- What it does: forms the shoulder end of a robot's upper arm and passes the reducer's torque into the arm's tube.
- Datum: the end that faces the reducer.
- Inside sits a 35 mm thick disc of 252.6 mm diameter, which must stop with its far face at 53 mm. A 6 mm disc of 252.2 mm comes from the other end and stops at 94 mm.
- Outside, a 200 x 150 mm tube is coped to a 273 mm diameter and covers 5 to 155 mm.
- A gauge pin of 5 mm finds the zero position 10 mm from the datum, square to the arm.
- Torque 12,250 N m peak, reversing.
- Yearly need: 150. The arm is welded and painted.

A ring this wide and short is made from plate: laser cut, rolled and seam welded in S355, 273 mm outside with a 12 mm wall. The rolled bore isn't round enough to locate discs, so both ends are bored to 253 mm, 53 mm deep from the datum end and 76 mm from the other. Between them 41 mm of the original bore remains, and its 2 mm shoulders stop both discs at the right depth without a jig.

That leaves 10 mm of wall at the thick disc. The torque makes 12,250 / 0.1265 = 97 kN round its edge, or 97,000 / (795 × 10) = 12 MPa.

At 170 mm the pipe stands 15 mm past the arm's tube, which gives room for the weld. The zero hole is 6 mm deep and doesn't break through.

The part in CadQuery (millimetres):

```python
"""Hub pipe."""

import cadquery as cq

MARK, MARK_DEEP, MARK_IN = 5, 6, 10  # a pin hole on each side of an axis: a two-pin gauge sets them in line to find the encoder's zero again
PIPE_STEP = 2
SHOULDER_REDUCER_LENGTH = 125
ARM_GAP = 88
SHOULDER_MOTOR_V = -100
SHOULDER_INPUT_V = SHOULDER_MOTOR_V + ARM_GAP
HUB = 273
PIPE_WALL = 12
HUB_LONG = 170
HUB_V = 90
WEB = 35
RECESS = 5
DIAPHRAGM_V = 184
SHOULDER_WEB_V = SHOULDER_INPUT_V + SHOULDER_REDUCER_LENGTH - RECESS
HUB_SEATS = (SHOULDER_WEB_V + WEB - HUB_V, HUB_V + HUB_LONG - DIAPHRAGM_V)
HUB_MARK = (0, -HUB / 2, MARK_IN)


def reamed_blind(point, d, depth):
    """A pin hole with a drilled tip, from a point on the -Y rim towards the axis."""
    return (
        cq.Workplane("XY", origin=point)
        .polyline([(0, 0), (d / 2, 0), (d / 2, depth), (0, depth + 0.3 * d)])
        .close()
        .revolve(360, (0, 0), (0, 1))
    )


def pipe(outside, wall, length, seats):
    """A rolled shell, bored so deep from its first end and from its last."""
    first, last = seats
    bore = outside - 2 * (wall - PIPE_STEP)
    return (
        cq.Workplane("XY")
        .circle(outside / 2)
        .circle(outside / 2 - wall)
        .extrude(length)
        .cut(cq.Workplane("XY").circle(bore / 2).extrude(first))
        .cut(cq.Workplane("XY").workplane(offset=length).circle(bore / 2).extrude(-last))
    )


hub = pipe(HUB, PIPE_WALL, HUB_LONG, HUB_SEATS).cut(reamed_blind(HUB_MARK, MARK, MARK_DEEP))

result = hub
```
